- Carries one end of a gantry's cross beam along two rails, at 12 m/s². 150 a year.
- Datum: middle of the plane on the guide blocks; x outboard, y rearward, z up.
- Four blocks, 34 mm wide, at x ±85, y ±100: M4 threads on 26 × 26 mm.
- Motor coil, 250 × 80 mm, centred at x −21, y −13, top at z 14: M5 threads, two rows 48 mm apart, 60 mm pitch. It pulls down with 2 kN and sheds its heat upward.
- Read head at x 48, y 0; M8 limit sensors at x 62, y ±92.
- Beam bracket on top at x −102: M6 at y −100, −30, 22; 6 mm dowels at y −60, 0. Crash: 12 kN along x.
- End buffers at x ±24, z 16, at y ±152 when the stroke ends: 9 kN an end.
- A cover, 264 mm long inside, encloses everything beyond x 43; its wall stands at x 103.
- Also on top, each on M4 threads: heat sink at x −75.5 and −3.5, y −73 and 51; cable guard at x −60 and 0, y 100; controller chassis at x 34, y −65, 4, 65.
- On the outboard side, M4 at z 14: the cover at y −70, the cables' entry plate at y 20 and 70.

The slide must be light, flat underneath and a good path for heat, so it is milled from 6061 plate. Block seats, reference edge and coil seat are cut in one holding, which fixes the motor's air gap.

It is 28 mm thick. The coil sits in a pocket 14 mm deep, which leaves a 14 mm roof to carry the 2 kN pull and pass the heat up. The pocket is 2 mm larger than the coil all round, and its closed ends keep the buffers off the coil.

A 3 mm edge along the inboard side, at x −102, locates the two inner blocks. The plate is 290 mm long, which leaves 7 mm to the buffers, but only 263 mm beyond x 36, where it fits inside the cover.

The bracket has three M6 threads, 17 mm deep, and two pressed dowels. Windows through the plate let the plugs of coil and read head pass, so both can be fitted with their leads on.

The model, in CadQuery:

```python
"""Right slide."""

import cadquery as cq

Y_STROKE = 1140
Y_SLIDE_AT = 555
Y_BEAM_AT = 602  # either beam from the middle of the gantry
X_BEAM_AT = 525  # middle of the cross beam
PITCH = {3: 0.5, 4: 0.7, 5: 0.8, 6: 1.0, 8: 1.25, 10: 1.5}
CLEARANCE = {3: 3.4, 4: 4.5, 5: 5.5, 6: 6.6, 8: 9.0}
COUNTERBORE = {3: 6.5, 4: 7.5, 5: 9.5, 6: 11.0, 8: 14.5}
DOWEL_L = 16
DOWEL_PRESS = 5.98
DOWEL_SEAT = DOWEL_L / 2
HOLE_PITCH = 60  # of the coil's screws
BLOCK_W = 34
GUIDE_H = 28
BLOCK_HOLES = 26
BLOCK_GRIP = 15.5  # metal under the heads of the blocks' screws
SHOULDER, BLOCK_EDGE = 2, 3  # reference edges: beside each rail, and under each slide for the blocks of one rail
COIL_L = 250
COIL_W = 80
COIL_CORNER = 6
MOTOR_H = 40
COIL_ROWS, COIL_GRIP, COIL_LEAD = 48, 8, (-107, 25)  # screw rows; the lead's place along the coil and to its right
COIL_PLAY = 2
TUNNEL_W = COIL_W + 2 * COIL_PLAY
BAR_W = 25
TAPE_OFF = -5.5
HEAD_HOLES = 24
HEAD_GRIP = 15
HEAD_WINDOW = (22, 14)
Y_WINDOW_OFF = 8
Y_BAR_L = 1300
FLAG_GAP = 5
TONGUE_L = 75
TONGUE_W = 8
SENSOR_D = 8
SENSOR_OFF = (BAR_W - TONGUE_W) / 2  # from the middle of the bar
Y_BRAKING = 82
Y_SENSORS = (Y_BAR_L - Y_STROKE) / 2 + FLAG_GAP - TONGUE_L + Y_BRAKING  # either sensor from the middle of its slide
Y_RAIL_SPAN, Y_MAGNET_OFF, Y_BAR_OFF = 170, -21, 53.5
SLIDE_L, SLIDE_T, SLIDE_INNER, SLIDE_CORNER = 290, 28, -111, 8
SLIDE_OUTER = 103
WING_L, WING_W = 263, 67  # the part under the cover
Y_BLOCK_SPAN, Y_COIL_AT = 200, -13
SLIDE_SIDE_HOLES, SLIDE_SIDE_Z = (-70, 20, 70), 14
COIL_WINDOW = (30, 20, 8)  # lets the coil's plug and gland through: length, width and radius
SINK_OFF = -86
SINK_AT = -11
FIN_T = 3
FIN_PITCH = 18
SINK_SCREWS = [(FIN_T / 2 + FIN_PITCH * (gap + 0.5), along) for gap in (0, 4) for along in (-62, 62)]
X_BEAM_L = 966
LEAF_T = 2
BEAM_SHIM = 2  # between the cross beam's leaf spring and the bracket; ground to the span of the slides
BRACKET_T = 26
BRACKET_SCREWS = (-70, 0, 52)
BRACKET_DOWELS = (-30, 30)
LEAF_AT = X_BEAM_L / 2
BRACKET_AT = LEAF_AT + LEAF_T + BEAM_SHIM + BRACKET_T / 2
CHASSIS_OFF = 59
CHASSIS_SCREW_OFF = 10
CHASSIS_SCREWS = (-65, 4, 65)
CHASSIS_FEED = (117, 33)
POWER_D = 9
GUARD_OFF = -30
GUARD_SCREWS = (60, -12.5)
GUARD_AT = CHASSIS_FEED[0] - POWER_D / 2


def row(count, pitch, middle=0):
    return [middle + pitch * (k - (count - 1) / 2) for k in range(count)]


def pair(span, middle=0):
    return row(2, span, middle)


def tap(part, points, size, depth):
    """Blind threads, drilled three pitches deeper."""
    part = part.pushPoints(points).hole(size, depth)
    return part.pushPoints(points).hole(round(size - PITCH[size], 1), depth + 3 * PITCH[size])


def counterbore(part, points, size, head_depth):
    return part.pushPoints(points).cboreHole(CLEARANCE[size], COUNTERBORE[size], head_depth)


def window(point, x_size, y_size, radius, height):
    """A round-cornered pocket or opening, upwards from point."""
    return cq.Workplane("XY", origin=point).rect(x_size, y_size).extrude(height).edges("|Z").fillet(radius)


def block_screws(xs, ys):
    return [(x, y) for bx in xs for by in ys for x in pair(BLOCK_HOLES, bx) for y in pair(BLOCK_HOLES, by)]


top, outer = SLIDE_T, SLIDE_OUTER
roof = top - (MOTOR_H + SHOULDER - GUIDE_H)
end = [(SLIDE_INNER, SLIDE_L / 2), (outer - WING_W, SLIDE_L / 2), (outer - WING_W, WING_L / 2), (outer, WING_L / 2)]
bracket, beam = BRACKET_AT - Y_BEAM_AT, X_BEAM_AT - Y_SLIDE_AT

slide = (
    cq.Workplane("XY", origin=(0, 0, -BLOCK_EDGE))
    .polyline([(u, -v) for u, v in end] + end[::-1])
    .close()
    .extrude(BLOCK_EDGE + top)
)
inner_corners = cq.selectors.BoxSelector(
    (outer - WING_W - 1, -WING_L / 2 - 1, -BLOCK_EDGE), (outer - WING_W + 1, WING_L / 2 + 1, top)
)
slide = slide.edges(inner_corners).fillet(7)
slide = slide.edges("|Z and >X").fillet(SLIDE_CORNER)
slide = slide.edges("|Z and (>Y or <Y)").fillet(4)

# leaves the edge that the inner blocks lie against
edge_at = -(Y_RAIL_SPAN + BLOCK_W) / 2
slide = slide.cut(
    cq.Workplane("XY", origin=(edge_at, -SLIDE_L / 2, -BLOCK_EDGE))
    .box(outer - edge_at, SLIDE_L, BLOCK_EDGE, centered=False)
)

# its end walls keep the buffers off the coil
slide = slide.cut(
    window((Y_MAGNET_OFF, Y_COIL_AT, 0), TUNNEL_W, COIL_L + 2 * COIL_PLAY, COIL_CORNER + COIL_PLAY, top - roof)
)
slide = slide.cut(window((-Y_RAIL_SPAN / 2 + 4, 0, 0), 22, 130, 8, top - roof))
slide = slide.cut(window((Y_MAGNET_OFF + COIL_LEAD[1], Y_COIL_AT + COIL_LEAD[0], top - roof), *COIL_WINDOW, roof))

# holes from the top
slide = slide.copyWorkplane(cq.Workplane("XY", origin=(0, 0, top)))
slide = counterbore(slide, block_screws(pair(Y_RAIL_SPAN), pair(Y_BLOCK_SPAN)), 4, top - BLOCK_GRIP)
slide = counterbore(
    slide,
    [(x, y) for x in pair(COIL_ROWS, Y_MAGNET_OFF) for y in row(4, HOLE_PITCH, Y_COIL_AT)],
    5,
    roof - COIL_GRIP,
)
slide = counterbore(slide, [(Y_BAR_OFF + TAPE_OFF, y) for y in pair(HEAD_HOLES)], 3, top - HEAD_GRIP)
slide = slide.pushPoints([(Y_BAR_OFF + TAPE_OFF + Y_WINDOW_OFF, 0)]).slot2D(*HEAD_WINDOW).cutBlind(-top)
slide = slide.pushPoints([(Y_BAR_OFF + SENSOR_OFF, y) for y in pair(2 * Y_SENSORS)]).hole(SENSOR_D)
slide = tap(slide, [(bracket, beam + y) for y in BRACKET_SCREWS], 6, 17)
slide = slide.pushPoints([(bracket, beam + y) for y in BRACKET_DOWELS]).hole(DOWEL_PRESS, DOWEL_SEAT)
slide = tap(slide, [(x, GUARD_AT + GUARD_SCREWS[1]) for x in pair(GUARD_SCREWS[0], GUARD_OFF)], 4, 9.2)
slide = tap(slide, [(SINK_OFF + x, SINK_AT + y) for x, y in SINK_SCREWS], 4, 9.2)
slide = tap(slide, [(outer - CHASSIS_OFF - CHASSIS_SCREW_OFF, y) for y in CHASSIS_SCREWS], 4, 10)

# holes from the outer side
slide = slide.copyWorkplane(cq.Workplane("YZ", origin=(outer, 0, 0)))
slide = tap(slide, [(y, SLIDE_SIDE_Z) for y in SLIDE_SIDE_HOLES], 4, 11)

result = slide
```
